One part, 4,000 a year, ties together the top of a mower's blade lift. With x and y from the blade axis and z from the tops of two pillars for 3.5 mm thread-forming screws at (24, ±59), it holds two 8 mm rods, tapped M4, at (24, ±41.6) that end at z 3.5, and stops their sliding sleeves at z −4; it guides a 13 × 5 mm bearing at (48, 0), which must slide up to z 0, and carries a 25 mm gearmotor hung below z 0 at (48, 30), with a 7 mm pilot and two M3 holes 17 mm apart along x. Gears run from z 5 to 10, the larger 42 mm across at (48, 0), and a loose 6 mm lead passing on its −y side must stay off them; the 57 mm blade motor lifts out along its axis, and loads reach 210 N upward and 106 N sideways at each rod.

Everything sits on one side of the blade axis, so the bridge is an arc, not a ring. Its inner radius of 31 mm lets the 57 mm motor pass with 2.5 mm to spare.

Glass-filled PA6 keeps the gear centres and rods in place. The plate is 4 mm thick, with arms to the pillars and a round pad for the gearmotor. The mould parts at its underside.

The rods enter sockets 7.5 mm deep with 3.9 mm floors, each closed by a countersunk screw. The sockets' lower ends, at z −4, are the sleeves' stops.

The bearing sits in a tube 18 mm across. Moulding alone can't hold that fit, so the seat is bored to 13.03 mm: the outer ring slides in without force on its balls. A shoulder at z 0 takes the upward thrust.

A 4 mm post stands 14 mm above the plate at (43, −27). It is about 4 mm clear of the gear's teeth and keeps the lead away from them.

CAD program (CadQuery, mm):

```python
"""Lift bridge. Ties the rods to the pillars, and carries the lift motor and the lead screw's upper bearing; the blade motor lifts out past it.

x and y are the brief's; the brief's z 0, the pillar tops, is z 210 here.
"""

import math
import cadquery as cq

SIDES = (-1, 1)  # left, right


def both(spots):
    """The spots of the right side, and their twins on the left."""
    return [(x, side * y) for side in SIDES for x, y in spots]


def round_about(radius, count, first=0, centre=(0, 0)):
    """Spots evenly spaced on a circle."""
    turns = [math.radians(first + 360 * k / count) for k in range(count)]
    return [(centre[0] + radius * math.cos(t), centre[1] + radius * math.sin(t)) for t in turns]


DRAFT = 1
CLEAR = 4
LEAD_POST, LEAD_POST_D, LEAD_POST_Z = (43, -27), 4, 228  # on the bridge; it keeps the blade motor's lead off the lift wheel
ROD_R, ROD_ANGLE, ROD_D, ROD_Z, SOCKET, SOCKET_FLOOR = 48, 60, 8, (139.5, 213.5), 7.5, 3.9
BRIDGE_Z = 210
BRIDGE_T = 4
RODS = both(round_about(ROD_R, 1, ROD_ANGLE))
PILLAR_X = RODS[0][0]
PILLAR_Y = 59
PILLARS = both([(PILLAR_X, PILLAR_Y)])
THREAD_Z = (144, 205)
SCREW_SEAT_D, SEAT_LEAD_IN = 13.03, 0.5  # the outer rings of the lead screw's 686 bearings slide into their seats
MODULE = 1
PINION_TEETH = 20
WHEEL_TEETH = 40
LIFT_MOTOR = (ROD_R, MODULE * (PINION_TEETH + WHEEL_TEETH) / 2)
LIFT_MOTOR_HOLES = round_about(8.5, 2)


def pins(spots, z0, z1, d, draft=0):
    """Round pins or holes from z0 to z1: d across at z1, and wider at z0 by their draft."""
    height, taper = abs(z1 - z0), abs(z1 - z0) * math.tan(math.radians(draft))
    base, way = cq.Vector(0, 0, z0), cq.Vector(0, 0, math.copysign(1, z1 - z0))
    if draft:
        pin = cq.Solid.makeCone(d / 2 + taper, d / 2, height, base, way)
    else:
        pin = cq.Solid.makeCylinder(d / 2, height, base, way)
    return cq.Workplane("XY").pushPoints(spots).eachpoint(lambda spot: pin.moved(spot))


def countersinks(spots, face, back, d):
    """Holes for countersunk screws, whose heads lie flush with the face."""
    heads = pins(spots, face, face + math.copysign(0.62 * d, back - face), d, 45)
    return heads.union(pins(spots, face, back, 1.125 * d))


def rod_sockets(body, end, way):
    """A rod's end sits in each, on a countersunk screw; way is 1 if the rod rises from it."""
    mouth = end + way * SOCKET
    return (
        body.cut(pins(RODS, end, mouth, ROD_D + 0.05))
        .cut(pins(RODS, mouth, mouth - way * 0.6, ROD_D, 45))
        .cut(countersinks(RODS, end - way * SOCKET_FLOOR, end, 4))
    )


def screw_seat(body, mouth, shoulder):
    """The seat of a 686 bearing, with its lead-in."""
    lead_in = mouth + math.copysign(SEAT_LEAD_IN, shoulder - mouth)
    return (
        body.cut(pins([(ROD_R, 0)], mouth, shoulder, SCREW_SEAT_D))
        .cut(pins([(ROD_R, 0)], mouth, lead_in, SCREW_SEAT_D, 45))
    )


top, screw = BRIDGE_Z + BRIDGE_T, [(ROD_R, 0)]
motor_holes = [(LIFT_MOTOR[0] + x, LIFT_MOTOR[1] + y) for x, y in LIFT_MOTOR_HOLES]

# The outline: an arc through the rods, widened at the lift motor and the pillars
arc_r, half_width = ROD_R - 2.5, 29 / 2
inner, outer = arc_r - half_width, arc_r + half_width
(inner_right,), (inner_left,) = (round_about(inner, 1, side * ROD_ANGLE) for side in SIDES)
(outer_right,), (outer_left,) = (round_about(outer, 1, side * ROD_ANGLE) for side in SIDES)
(tip_right,), (tip_left,) = (
    round_about(half_width, 1, side * (ROD_ANGLE + 90), round_about(arc_r, 1, side * ROD_ANGLE)[0])
    for side in SIDES
)
base = cq.Workplane("XY", origin=(0, 0, BRIDGE_Z))
outline = (
    base.moveTo(*inner_right)
    .threePointArc((inner, 0), inner_left)
    .threePointArc(tip_left, outer_left)
    .threePointArc((outer, 0), outer_right)
    .threePointArc(tip_right, inner_right)
    .close()
    .extrude(BRIDGE_T)
    .union(cq.Workplane("XY", origin=(0, 0, BRIDGE_Z)).pushPoints([LIFT_MOTOR]).circle(15).extrude(BRIDGE_T))
    .union(
        cq.Workplane("XY", origin=(0, 0, BRIDGE_Z))
        .pushPoints([(x, 0.85 * y) for x, y in PILLARS])
        .slot2D(0.3 * PILLAR_Y + 15, 15, 90)
        .extrude(BRIDGE_T)
    )
)

bridge = outline.faces("<Z").wires().toPending().extrude(BRIDGE_T, combine=False, taper=DRAFT)
bridge = bridge.union(pins(RODS, BRIDGE_Z, ROD_Z[1] - SOCKET, 14, DRAFT))
bridge = bridge.union(pins(RODS, top, ROD_Z[1] + SOCKET_FLOOR, 14, DRAFT))
bridge = rod_sockets(bridge, ROD_Z[1], -1)
bridge = bridge.union(pins(screw, BRIDGE_Z, THREAD_Z[1], 18, DRAFT))
bridge = screw_seat(bridge, THREAD_Z[1], BRIDGE_Z)
bridge = (
    bridge.cut(pins(screw, BRIDGE_Z, top, 10.5))
    .cut(pins([LIFT_MOTOR], BRIDGE_Z, top, 7.1))
    .cut(countersinks(motor_holes, top, BRIDGE_Z, 3))
    .cut(pins(PILLARS, top, BRIDGE_Z, CLEAR, DRAFT))
    .union(pins([LEAD_POST], top, LEAD_POST_Z, LEAD_POST_D, DRAFT))
)

result = bridge
```
